The roof of a drone's camera pod, needed 300 times a year. X runs forward from the pod's centre; heights are from the roof's underside.

- It spans two 2 mm side walls whose inner faces are at Y ±15 mm. Each wall has a level slot for it, with flats 15 mm long, centred at X -3, and edges chamfered 0.3 mm. Roof and walls come from one sheet, and the slots are finished 0.02 mm narrower than its measured thickness: 1.98 mm for a sheet of exactly 2 mm.
- A camera turns about a cross axis at X 2.5, 15 mm below. Its lens ring, 14.8 mm across and 13 to 14.5 mm from the axis, rises through the roof's level at up to 64 degrees.
- A video transmitter stands behind. Its SMA socket (1/4-36) comes up at X -23, Y 5, and its switches must be reached from above.
- A radio receiver is tied on with cable ties.
- A crash can push the front edge rearward with 50 N.
- No glass or conductive dust in the workshop.

A flat plate does all of this, milled from 2 mm phenolic laminate.

- Two 15 mm tabs press into the walls' slots with 0.02 mm of interference. They fill the flats, so a push on the front edge can't slide the roof. Half-round reliefs beside the tabs let the shoulders seat, and the tips' corners are chamfered to enter the flats easily. Across the thickness, the slots' chamfered edges start the press.
- The front edge is cut back to X 1 over a width of 18 mm. At 64 degrees the lens ring comes back to about X 1.6, which leaves 0.6 mm; at the sides there is 1.6 mm.
- Behind X -19.5 only a 10 mm wide ear continues, with a 6.5 mm hole for the antenna socket. The rest of the bay stays open, so a finger or a small tool reaches the switches.
- Four slots, 10 x 1.5 mm, take the receiver's ties.

CAD program (FreeCAD, mm):

```python
"""Top plate."""

import FreeCAD as App
import Part
from FreeCAD import Vector

LEAD_IN = 0.3
BAY = 30  # between the side walls
POD_T = 2
EDGE_R = 0.5
SMALL_R = 1
RELIEF_R = 1  # beside each tab, so that the shoulder seats
TIE_W = 1.5  # slots for cable ties
SMA_HOLE = 6.5  # for the 1/4-36 barrel of an SMA antenna socket
EAR_W = 10  # the ear that carries this hole
TOP_FRONT = 8.5
TOP_REAR = -19.5
TOP_EAR_X = -28
TOP_TAB_X, TOP_TAB = -3, 15
BROW_X, BROW_W, BROW_R = 1, 18, 6  # cut-out over the lens
TOP_TIE_X, TOP_TIE_L, TOP_TIE_Y = -11.5, 10, (6.8, 11)
TOP_TIES = [(TOP_TIE_X, y) for y in sorted(hand * y for y in TOP_TIE_Y for hand in (1, -1))]
TOP_ANTENNA = (TOP_EAR_X + EAR_W / 2, EAR_W / 2)


def outline(corners):
    """A face through square corners (x, y, radius), anticlockwise."""
    points = [Vector(x, y, 0) for x, y, radius in corners]
    arcs = []
    for i, (x, y, radius) in enumerate(corners):
        point = points[i]
        back = (points[i - 1] - point).normalize()
        ahead = (points[(i + 1) % len(points)] - point).normalize()
        inward = back + ahead
        centre = point + inward * radius
        middle = centre - inward * (radius / inward.Length)
        arcs.append((point + back * radius, middle, point + ahead * radius))
    edges = []
    for i, (start, middle, end) in enumerate(arcs):
        edges.append(Part.Arc(start, middle, end).toShape())
        edges.append(Part.LineSegment(end, arcs[(i + 1) % len(arcs)][0]).toShape())
    return Part.Face(Part.Wire(edges))


def side_tabs(middle, length):
    """The two tabs of a plate that spans the bay along y, with chamfered tips."""
    x0, x1 = middle - length / 2, middle + length / 2
    root, tip = BAY / 2, BAY / 2 + POD_T
    tabs = []
    for hand in (1, -1):
        corners = [(x0, root), (x1, root), (x1, tip - LEAD_IN), (x1 - LEAD_IN, tip),
                   (x0 + LEAD_IN, tip), (x0, tip - LEAD_IN), (x0, root)]
        wire = Part.makePolygon([Vector(x, hand * y, 0) for x, y in corners])
        tabs.append(Part.Face(wire).extrude(Vector(0, 0, POD_T)))
    return tabs


def reliefs(middle, length):
    """The half-round cuts in the shoulders on both sides of both tabs."""
    dx = length / 2 + RELIEF_R
    return [Part.makeCylinder(RELIEF_R, POD_T, Vector(x, y, 0))
            for x in (middle - dx, middle + dx) for y in (-BAY / 2, BAY / 2)]


def tie_slot(x, y):
    """The cutter for a round-ended slot along x, centred on (x, y)."""
    r = TIE_W / 2
    dx = TOP_TIE_L / 2 - r
    wire = Part.Wire([
        Part.LineSegment(Vector(x - dx, y - r, 0), Vector(x + dx, y - r, 0)).toShape(),
        Part.Arc(Vector(x + dx, y - r, 0), Vector(x + dx + r, y, 0), Vector(x + dx, y + r, 0)).toShape(),
        Part.LineSegment(Vector(x + dx, y + r, 0), Vector(x - dx, y + r, 0)).toShape(),
        Part.Arc(Vector(x - dx, y + r, 0), Vector(x - dx - r, y, 0), Vector(x - dx, y - r, 0)).toShape()])
    return Part.Face(wire).extrude(Vector(0, 0, POD_T))


side, brow = BAY / 2, BROW_W / 2
# the notch beside the antenna ear leaves the transmitter's channel switches in reach
profile = outline([
    (TOP_REAR, -side, EDGE_R), (TOP_FRONT, -side, EDGE_R), (TOP_FRONT, -brow, SMALL_R), (BROW_X, -brow, BROW_R), (BROW_X, brow, BROW_R),
    (TOP_FRONT, brow, SMALL_R), (TOP_FRONT, side, EDGE_R), (TOP_REAR, side, EDGE_R), (TOP_REAR, EAR_W, SMALL_R),
    (TOP_EAR_X, EAR_W, SMALL_R), (TOP_EAR_X, 0, SMALL_R), (TOP_REAR, 0, SMALL_R)])
tabs, root_cuts = side_tabs(TOP_TAB_X, TOP_TAB), reliefs(TOP_TAB_X, TOP_TAB)
plate = profile.extrude(Vector(0, 0, POD_T))
# the reliefs only touch the tabs, so they are cut before the tabs go on
plate = plate.cut(root_cuts)
plate = plate.fuse(tabs).removeSplitter()
plate = plate.cut([tie_slot(x, y) for x, y in TOP_TIES])
plate = plate.cut(Part.makeCylinder(SMA_HOLE / 2, POD_T, Vector(*TOP_ANTENNA, 0)))

result = plate
Part.show(result)
```
